The bell joins the magnets of a small outrunner motor to its shaft and turns at up to 27,000 rpm with 0.12 N m. Heights are from the motor's mounting face: the shaft has a 7 mm collar ending at 17 mm and above it a 5.53 mm seat, the propeller's 13 mm hub rests on the bell at 20 mm and is clamped down by a nut, and the fixed coils, 22 mm across, reach up to 15.7 mm. A steel ring of 26 mm bore and 28 mm outside ends at 16 mm and holds fourteen magnets, each 4 mm wide and 1.7 mm thick, from 7 to 14 mm; they need even spacing, the coils need cooling air, and 80 bells are built a year.

Running true at 27,000 rpm comes first, so shaft bore and ring spigot are turned on one axis, from aluminium 7075. The windows and pockets are then milled.

The 5.5 mm bore is a press fit of 0.03 mm on the shaft. The propeller's nut also clamps the hub against the collar, so the short fit doesn't carry the torque alone.

The cap is 2 mm thick and clears the coils by 1.3 mm. Six windows let air through and leave spokes 2.4 mm wide. Each spoke takes 0.12 / 0.0062 / 6 = 3.2 N.

The spigot is 25.96 mm across, with room for glue in the ring, and reaches down to 12 mm. Its last 2 mm are cut into fourteen pockets, each 4.06 mm wide. They overlap the magnets' upper ends and space them without a jig. A bevel of 1.5 mm takes weight off the outer edge.

The model, in CadQuery:

```python
"""Bell."""

from math import asin, cos, pi, sin
import cadquery as cq

BASE_CHAMFER = 0.3
STATOR_Z = 7
STATOR_H = 7
GLUE = 0.04  # on a diameter
POLES = 14
MAGNET_W = 4
COMB_H, POCKET_W = 2, MAGNET_W + 0.06  # teeth on the bell's spigot space the magnets
BELL_D = 28
FLUX_BORE = 26
FLUX_TOP = 16
RECESS_D, CAP_Z, CAP_TOP, CAP_BEVEL = 23.6, 17, 19, 1.5
HUB_D = 11
HUB_TOP = 20
SEAT_D = 5.5
SPOKES, SPOKE_W, WINDOW_RADII, WINDOW_BLEND = 6, 2.4, (6.2, 11.3), 1.2
COMB_Z = STATOR_Z + STATOR_H - COMB_H  # from the motor's mounting face


def turned(profile):
    """A half section of (radius, z) points, revolved about z."""
    return cq.Workplane("XZ").polyline(profile).close().revolve(360, (0, 0), (0, 1))


def bell_outside():
    return [(BELL_D / 2, FLUX_TOP), (BELL_D / 2, CAP_TOP - CAP_BEVEL), (BELL_D / 2 - CAP_BEVEL, CAP_TOP), (HUB_D / 2, CAP_TOP), (HUB_D / 2, HUB_TOP)]


def bell_window():
    r0, r1 = WINDOW_RADII
    a0, a1 = (pi / SPOKES - asin(SPOKE_W / 2 / r) for r in WINDOW_RADII)
    return (
        cq.Workplane("XY", origin=(0, 0, CAP_Z))
        .moveTo(r0 * cos(a0), -r0 * sin(a0))
        .lineTo(r1 * cos(a1), -r1 * sin(a1))
        .threePointArc((r1, 0), (r1 * cos(a1), r1 * sin(a1)))
        .lineTo(r0 * cos(a0), r0 * sin(a0))
        .threePointArc((r0, 0), (r0 * cos(a0), -r0 * sin(a0)))
        .close()
        .extrude(HUB_TOP - CAP_Z)
        .edges("|Z")
        .fillet(WINDOW_BLEND)
    )


c, spigot, low = BASE_CHAMFER, (FLUX_BORE - GLUE) / 2, COMB_Z
inside = [(SEAT_D / 2, HUB_TOP), (SEAT_D / 2, CAP_Z + c), (SEAT_D / 2 + c, CAP_Z), (RECESS_D / 2, CAP_Z), (RECESS_D / 2, low), (spigot - c, low), (spigot, low + c), (spigot, FLUX_TOP)]
bell = turned(bell_outside() + inside)

window = bell_window()
for i in range(SPOKES):
    bell = bell.cut(window.rotate((0, 0, 0), (0, 0, 1), i * 360 / SPOKES))

# a pocket for each magnet
pockets = (
    cq.Workplane("XY", origin=(0, 0, COMB_Z))
    .polarArray(spigot, 0, 360, POLES)
    .rect(FLUX_BORE - RECESS_D + 1, POCKET_W)
    .extrude(COMB_H)
)
bell = bell.cut(pockets)

result = bell
```
